- Upper half of a toy car's gear motor; the lower half meets it at z = 0, where all shafts lie.
- Datum: middle of the output axis; x along it, y toward the motor.
- Output sleeve: 5.5 mm at x = ±13, turning. The wheel stands at x = 28 or -28, with 2 N on it. A bush runs at x = ±13.2.
- Gear pin: 2 x 24 mm, fixed, along x at y = 12.
- Gears: round the output axis from x = 0 to 10, up to 9.4 mm; round the pin from x = -10.1 to 10, up to 8.9 mm. One, with its back at x = 0, must not drift toward -x.
- Motor: along y from 26 to 51, 20.1 wide, 15.1 high, front boss 6.1 x 1.6; terminals to y = 54. Two 1.2 mm wires leave at the rear and may be tugged.
- A deck lies on top at z = 11.4, with 3.8 mm sockets at x = ±6, y = -12 and 24.
- Screws: three of 2.2 x 6.5 mm, for plastics, from below, at x = -8.8, y = -11.4 and at x = ±8.8, y = 57.7, their heads at z = -3.2. Round them the lower half has bores 1.4 mm deep for spigots, 4.1 mm wide at the front screw and 4.3 at the two rear ones.
- 100,000 a year.

Since every shaft lies in the joint, each seat can be half a bore in each half. One straight core then forms them all, without slides. The shell is ABS, 26 wide with 1.5 mm walls, and its ceiling clears the largest gear by 0.5.

Pads thicken the side walls to 2.8 mm at the shafts. The output runs there in 5.7 bores, which is ample for a 2 N wheel load. The pin lies in 2.0 grooves. A rib just behind x = 0 stops the loose gear.

The motor sits in a cradle cut to its can and flats, with a bulkhead in front, two ribs across it and a stop behind, so it can neither turn nor slide. At the rear a slot only 1 mm high over both halves squeezes the 1.2 wires.

Three screws from below hold the halves. Their bosses end in 4 mm spigots that enter the lower half; one fits closely and locates it. Four hollow pegs on top carry the deck.

The part in build123d (millimetres):

```python
"""Gear case top."""

import functools
import math
from build123d import *

PEG, PEG_LENGTH, PEG_CORE, LEAD_IN = 3.82, 3, 1.4, 0.4  # 0.02 tight, some 20 N a peg; as in all such kits, the moulds are lapped until pegs and sockets hold 0.01
PEG_LAND, PEG_TIP = 2.2, 3.2  # a peg grips over its land, and tapers to its tip
PLAY = 0.2  # end float of what turns
DRAFT = 1
PILOT = 1.7
HEAD_BOSS = 6.6
WIRE = 1.2
WIRE_PITCH = 1.4
WIRE_GRIP = 1
DC_MOTOR_D = 20.1  # can diameter
DC_MOTOR_FLATS = [15.1]  # thickness over the can's flats
DC_MOTOR_BODY = 25  # length of the can and its end cap
DC_MOTOR_BOSS = 6.1  # boss round the shaft, diameter
MODULE = 0.5
PINION_TEETH = 12
WHEEL_TEETH = 36
PIN_Y = MODULE * (PINION_TEETH + WHEEL_TEETH) / 2
GEAR_PIN = 2
GEAR_PIN_L = 24
SLEEVE_BORE = 5.7
GEAR_HUB = 4.4
THRUST_HUB = 8
GEAR_ROOM = 10
IDLER_X = (0, 3.2, 6.3)
MOTOR_Y = 26
CASE_W, CASE_FRONT, CASE_REAR, CASE_TOP, CASE_WALL, CASE_R = 26, -15.5, 62, 11.4, 1.5, 2.5
CASE_SCREWS = ((-8.8, -11.4), (8.8, 57.7), (-8.8, 57.7))
SPIGOT = 4
SPIGOT_H = 1.2
CASE_PEGS, CASE_RIBS, CASE_STOP_Z = [(x, y) for x in (-6, 6) for y in (-12, 24)], (36, 45.2), 4.6
BASE = (Align.CENTER, Align.CENTER, Align.MIN)
Z = Vector(0, 0, 1)


def slope(degrees):
    return math.tan(math.radians(degrees))


@functools.cache
def plain_peg(d=PEG):
    """A solid peg along +Z from z = 0."""
    with BuildPart() as peg:
        with BuildSketch(Plane.XZ):
            Polygon((0, -LEAD_IN), (d / 2, -LEAD_IN), (d / 2, PEG_LAND), (PEG_TIP / 2, PEG_LENGTH), (0, PEG_LENGTH), align=None)
        revolve(axis=Axis.Z)
    return peg.part


@functools.cache
def face_peg():
    """A hollow peg along +Z from the face at z = 0."""
    with BuildPart() as peg:
        add(plain_peg())
        with Locations((0, 0, PEG_LENGTH)):
            Hole(PEG_CORE / 2, PEG_LENGTH - LEAD_IN)
    return peg.part


def tapered(places, d, start, end, draft=DRAFT / 2):
    """Round bosses or core pins of diameter d at height end, growing toward height start."""
    with BuildPart() as part:
        with Locations(*[(x, y, min(start, end)) for x, y in places]):
            radii = (d / 2 + abs(end - start) * slope(draft), d / 2)
            Cone(*(radii if start < end else radii[::-1]), abs(end - start), align=BASE)
    return part.part


def pilots(places, mouth, floor, d=PILOT):
    """Drafted holes in which the screws form their thread."""
    return tapered(places, d - 2 * abs(floor - mouth) * slope(DRAFT / 2), mouth, floor)


def tray(length, width, corner, start, end, centre=(0, 0)):
    """A drafted box, of the given outline at height start."""
    with BuildPart() as part:
        with BuildSketch(Plane.XY.offset(start)):
            with Locations(centre):
                RectangleRounded(length, width, corner)
        extrude(amount=abs(end - start), dir=(0, 0, math.copysign(1, end - start)), taper=DRAFT)
    return part.part


def wall_across(y, thickness, width, start, end):
    """A drafted rib along X, of that thickness at its free edge, at height end."""
    root = thickness / 2 + abs(end - start) * slope(DRAFT / 2)
    with BuildPart() as part:
        with BuildSketch(Plane.YZ):
            Polygon((y - root, start), (y + root, start), (y + thickness / 2, end), (y - thickness / 2, end), align=None)
        extrude(amount=width / 2, both=True)
    return part.part


def case_box(inset, depth):
    """The gear case from its parting plane to depth, so much inside its skin."""
    return tray(CASE_W - 2 * inset, CASE_REAR - CASE_FRONT - 2 * inset, CASE_R - inset, 0, depth - math.copysign(inset, depth), (0, (CASE_FRONT + CASE_REAR) / 2))


def case_half(depth):
    """What both halves share: shell, bearing pads, the idler's thrust rib, bulkhead, motor cradle and stop, screw bosses, and half of each seat and of the slot that grips the leads."""
    floor = depth - math.copysign(CASE_WALL / 2, depth)
    inner, pad = CASE_W - CASE_WALL, CASE_W / 2 - GEAR_ROOM - PLAY
    with BuildPart() as part:
        add(case_box(0, depth))
        add(case_box(CASE_WALL, depth), mode=Mode.SUBTRACT)
        for y, width in ((0, THRUST_HUB + 1), (PIN_Y, GEAR_HUB + 1)):
            for side in (-1, 1):
                with BuildSketch():
                    with Locations((side * (GEAR_ROOM + PLAY + pad / 3), y)):
                        Rectangle(2 * pad / 3, width)
                extrude(amount=abs(floor), dir=Z * math.copysign(1, depth), taper=-DRAFT / 2)
        for y in (MOTOR_Y - CASE_WALL / 2 - 0.1, *CASE_RIBS):
            add(wall_across(y, CASE_WALL - 0.2, inner, floor, 0))
        add(wall_across(MOTOR_Y + DC_MOTOR_BODY + CASE_WALL / 2 + 0.05, CASE_WALL - 0.2, inner, floor, math.copysign(CASE_STOP_Z, depth)))
        with Locations(Location((IDLER_X[0] - PLAY - CASE_WALL / 2, (CASE_FRONT + CASE_WALL / 2 - THRUST_HUB / 2) / 2), 90)):
            add(wall_across(0, CASE_WALL - 0.2, -CASE_FRONT - CASE_WALL / 2 - THRUST_HUB / 2, floor, 0))
        add(tapered(CASE_SCREWS, HEAD_BOSS, floor, 0))
        with BuildSketch(Plane.XZ.offset(-MOTOR_Y)):
            Circle(DC_MOTOR_D / 2 + 0.03)
            Rectangle(CASE_W, DC_MOTOR_FLATS[0] + 0.06, mode=Mode.INTERSECT)
        extrude(amount=-DC_MOTOR_BODY, mode=Mode.SUBTRACT)
        for y, d, length in ((0, SLEEVE_BORE, 2 * CASE_W), (PIN_Y, GEAR_PIN, GEAR_PIN_L + PLAY)):
            with Locations((0, y)):
                Cylinder(d / 2, length, rotation=(0, 90, 0), mode=Mode.SUBTRACT)
        with Locations((0, MOTOR_Y)):
            Cylinder(DC_MOTOR_BOSS / 2 + 0.05, 4 * CASE_WALL, rotation=(90, 0, 0), mode=Mode.SUBTRACT)
        with BuildSketch(Plane.XZ.offset(-CASE_REAR)):
            SlotOverall(WIRE_PITCH + WIRE + PLAY, WIRE_GRIP)
        extrude(amount=2 * CASE_WALL, both=True, mode=Mode.SUBTRACT)
    return part.part


with BuildPart() as part:
    add(case_half(CASE_TOP))
    with Locations(*[(x, y, CASE_TOP) for x, y in CASE_PEGS]):
        add(face_peg())
    with Locations(*[(x, y, -SPIGOT_H) for x, y in CASE_SCREWS]):
        Cylinder(SPIGOT / 2, SPIGOT_H, align=BASE)
    chamfer(part.edges().group_by(Axis.Z)[0], LEAD_IN / 2)
    add(pilots(CASE_SCREWS, -SPIGOT_H, CASE_TOP - CASE_WALL), mode=Mode.SUBTRACT)

result = part.part
```
